Four posts hold the upper plate of a small robot chassis 25 mm above the lower one, and 12,000 posts are needed a year. Each is held from above and below by an M2.5 × 8 screw through a 3 mm plate, and flat parts standing on the lower plate leave 6.5 mm of room round the post's axis. The upper plate carries 0.5 kg, about 1.3 N a post with its own weight, and pupils assemble the posts indoors with small hand tools and take them apart again.

The load is trivial; what wears a post is repeated screwing. I choose free-cutting brass C360, whose threads survive that and which needs no plating indoors.

Hexagon bar of 4.5 mm across flats gives fingers or a spanner a hold, and fits the 6.5 mm of room. It is sawn, then faced to 25 mm, chamfered, drilled and tapped at both ends on a lathe.

An 8 mm screw through 3 mm of plate enters 5 mm, twice its diameter. The thread is 7 mm deep, so the screw never bottoms before it clamps. That leaves 11 mm solid in the middle and 1 mm of wall at the flats. The ends are chamfered down to the flats, so no corner digs into the plate.

The model, in OpenSCAD:

```openscad
// Standoff.

$fn = 96;

DECK_GAP = 25;
POST_AF = 4.5;
POST_THREAD = 7;
M25 = 2.5;

eps = 0.01;

// A length of hexagon with its flats toward Y, and both ends chamfered to the flats.
module hexagon(across, length) {
    intersection() {
        linear_extrude(height = length)
            circle(r = across / 2 / cos(30), $fn = 6);
        rotate_extrude()
            polygon([
                [0, 0],
                [across / 2, 0],
                [across / 2 + 0.8, 0.8],
                [across / 2 + 0.8, length - 0.8],
                [across / 2, length],
                [0, length]
            ]);
    }
}

difference() {
    hexagon(POST_AF, DECK_GAP);
    for (z = [-eps, DECK_GAP - POST_THREAD])
        translate([0, 0, z])
            cylinder(r = M25 / 2, h = POST_THREAD + eps);
}
```
